Torque has to pass from one gear wheel to the next in a walking robot's gearbox, and this pinion does it. Zero is the flat face of the wheel that drives it; positive points away from that wheel.
- The driving wheel has a round recess, 5 mm across and 3.5 mm deep, to grip the pinion.
- A 2.95 mm steel shaft runs through both.
- The driven wheel is brass: module 0.5, 66 teeth, 20 degrees, profile shift -0.3, on an axis 20 mm away. Its teeth lie from +6.75 to +9.75.
- A fixed bush ends at +14.8 and stops the pinion axially.

A jammed leg puts 13 N on the teeth and 0.05 N m on the grip. Speed is 370 rpm, greased. We build 60 a year.

Centres of 20 mm at module 0.5 leave 80 - 66 = 14 teeth. An unshifted 14-tooth pinion would be undercut; a shift of +0.3 avoids that and cancels the wheel's -0.3, so the centre distance stands.

It is turned from C360 brass and hobbed. The hob must run out at both ends of the teeth, so the sleeve is 4.9 to 5.02 mm across, below the 6.05 mm root circle.

The teeth are 4 mm wide, half a millimetre more than the wheel's at each side, so axial play costs no contact. The jam load gives about 13 / (3 x 0.5 x 0.35) = 25 MPa at their roots.

The sleeve on the wheel's side is knurled to 5.02 mm and pressed into the recess. There 0.05 N m makes 20 N at the surface. The whole piece is 18.25 mm long and ends 0.05 mm short of the bush, so it is its own spacer.

CAD program (CadQuery, mm):

```python
"""Counter pinion. z = 0 is its end at the bottom of the driving wheel's recess; that wheel's flat face, the brief's zero, is at z = 3.5."""

from math import acos, cos, degrees, pi, radians, sin, tan
import cadquery as cq

PLAY = 0.05  # between faces that turn on each other
TIGHT = 0.02
LEAD = 0.3
HOUSING_OUT = 45
SHAFT_D = 3
OUTER_BUSH_L = 4
MODULE = 0.5
PINION_TEETH = 14
SHIFT = 0.3
BACKLASH = 0.03
WHEEL_W = 3
WHEEL_HUB_L = 5
PINION_W = 4
FIRST_WHEEL_Y = 26.2  # its outer face, from the middle
SLEEVE_D, SLEEVE_FREE_D = 5, 4.9  # under the pinions' roots so that the hob runs out
NEST_L = 3.5  # a pinion's sleeve goes this deep into the wheel beside it
BAY_OUT = HOUSING_OUT - OUTER_BUSH_L - PLAY
WHEEL_L = WHEEL_W + WHEEL_HUB_L
OUTPUT_WHEEL_Y = BAY_OUT - WHEEL_L
COUNTER_Y = FIRST_WHEEL_Y - NEST_L
COUNTER_L, COUNTER_TEETH_AT = BAY_OUT - COUNTER_Y, OUTPUT_WHEEL_Y + (WHEEL_W - PINION_W) / 2 - COUNTER_Y


def polar(r, angle):
    return r * cos(radians(angle)), r * sin(radians(angle))


def half_tooth(r, pitch_r, thickness, pressure):
    """Half the angle that an involute tooth takes up at radius r."""
    def involute(a):
        return tan(a) - a
    base_r = pitch_r * cos(radians(pressure))
    return degrees(thickness / 2 / pitch_r + involute(radians(pressure)) - involute(acos(min(base_r / r, 1))))


def tip_diameter(teeth, shift):
    return MODULE * (teeth + 2 + 2 * shift)


def spur_outline(teeth, shift):
    """20 degree involute teeth, the first on x."""
    pitch_r, tip_r = MODULE * teeth / 2, tip_diameter(teeth, shift) / 2
    root_r = tip_r - 2.25 * MODULE
    thickness = MODULE * (pi / 2 + 2 * shift * tan(radians(20))) - BACKLASH
    flank = [(r, half_tooth(r, pitch_r, thickness, 20)) for r in (root_r + (tip_r - root_r) * k / 4 for k in range(5))]
    outline = cq.Workplane("XY").moveTo(*polar(root_r, -flank[0][1]))
    for k in range(teeth):
        at, on = 360 * k / teeth, 360 * (k + 1) / teeth
        rise = [polar(r, at - a) for r, a in flank]
        fall = [polar(r, at + a) for r, a in reversed(flank)]
        outline = (
            outline.spline(rise[1:], includeCurrent=True)
            .threePointArc(polar(tip_r, at), fall[0])
            .spline(fall[1:], includeCurrent=True)
            .threePointArc(polar(root_r, (at + on) / 2), polar(root_r, on - flank[0][1]))
        )
    return outline.close()


def pinion(length, teeth_at, seat):
    """Teeth on a long sleeve; seat is the length below them that is knurled for a wheel."""
    teeth = spur_outline(PINION_TEETH, SHIFT).extrude(PINION_W).translate((0, 0, teeth_at))
    knurled = cq.Workplane("XY").workplane(offset=teeth_at - seat).circle((SLEEVE_D + TIGHT) / 2).extrude(seat)
    return (
        cq.Workplane("XY")
        .circle(SLEEVE_FREE_D / 2)
        .extrude(length)
        .union(knurled)
        .union(teeth)
        .faces(">Z")
        .workplane(origin=(0, 0, length))
        .hole(SHAFT_D)
        .faces("<Z or >Z")
        .edges()
        .chamfer(LEAD)
    )


COUNTER_PINION = (COUNTER_L, COUNTER_TEETH_AT, COUNTER_TEETH_AT)

result = pinion(*COUNTER_PINION)
```
